- **Quantity:** 100,000 a year, fed by machine, so either end may go in first.
- **Job:** joins the two leaves of a case hinge and lets them turn by hand.
- **Bore:** four folded sheet knuckles in a row, 38 mm long overall, 4.94 mm inside after painting. They open up if anything is forced into them.
- **Retention:** once the pin is in, a lug is struck inward from one knuckle, 4.75 mm from the barrel's middle. It is 1.8 mm across at the root and 1.2 mm at the tip, and its tip is 1.95 mm from the bore's axis.
- **Neighbours at the ends:** a moving wire passes 1.45 mm from each end of the barrel, so nothing may stick out.
- **Load:** at most 119 N across the pin with the lid open.
- **Environment:** rain; the pin goes in after the leaves are painted.

Because the knuckles open under force, the pin has to be a slip fit held only by the lug. It is 4.8 mm C10C steel wire, zinc plated, which leaves about 0.13 mm of play.

Two rolled grooves, 3.9 mm across at the bottom, lie 4.75 mm either side of the middle. One of them meets the lug whichever end goes in first. The groove's floor is 1.95 mm from the axis, level with the lug's tip. At 2.3 mm wide it leaves the lug about 0.3 mm each way.

The pin is 35.5 mm long, so its ends lie 1.25 mm inside the barrel and stay inside when it shifts. Chamfers of 0.4 mm help it find each knuckle.

Strength doesn't set the diameter: even at a groove, 119 N over 11.9 mm² is 10 MPa. The wire is cropped and chamfered before the grooves are rolled.

The model, in FreeCAD:

```python
"""Pin."""

import FreeCAD as App
import Part
from FreeCAD import Vector

WIDTH = 38.0
EYE_D = 5.0  # inside the knuckles
KNUCKLE_PITCH = WIDTH / 4
PIN_D = EYE_D - 0.2  # 0.13 of play after coating
PIN_LENGTH = 35.5
PIN_CHAMFER = 0.4
STAKE_X = KNUCKLE_PITCH / 2
GROOVE_D = 3.9
GROOVE_WIDTH = 2.3
GROOVES = [PIN_LENGTH / 2 - STAKE_X, PIN_LENGTH / 2 + STAKE_X]  # two, so that it goes in either way round

pin = Part.makeCylinder(PIN_D / 2, PIN_LENGTH)
pin = pin.makeChamfer(PIN_CHAMFER, [e for e in pin.Edges if isinstance(e.Curve, Part.Circle)])

grooves = []
for z in GROOVES:
    base = Vector(0, 0, z - GROOVE_WIDTH / 2)
    ring = Part.makeCylinder(PIN_D, GROOVE_WIDTH, base)
    grooves.append(ring.cut(Part.makeCylinder(GROOVE_D / 2, GROOVE_WIDTH, base)))

result = pin.cut(grooves)
Part.show(result)
```
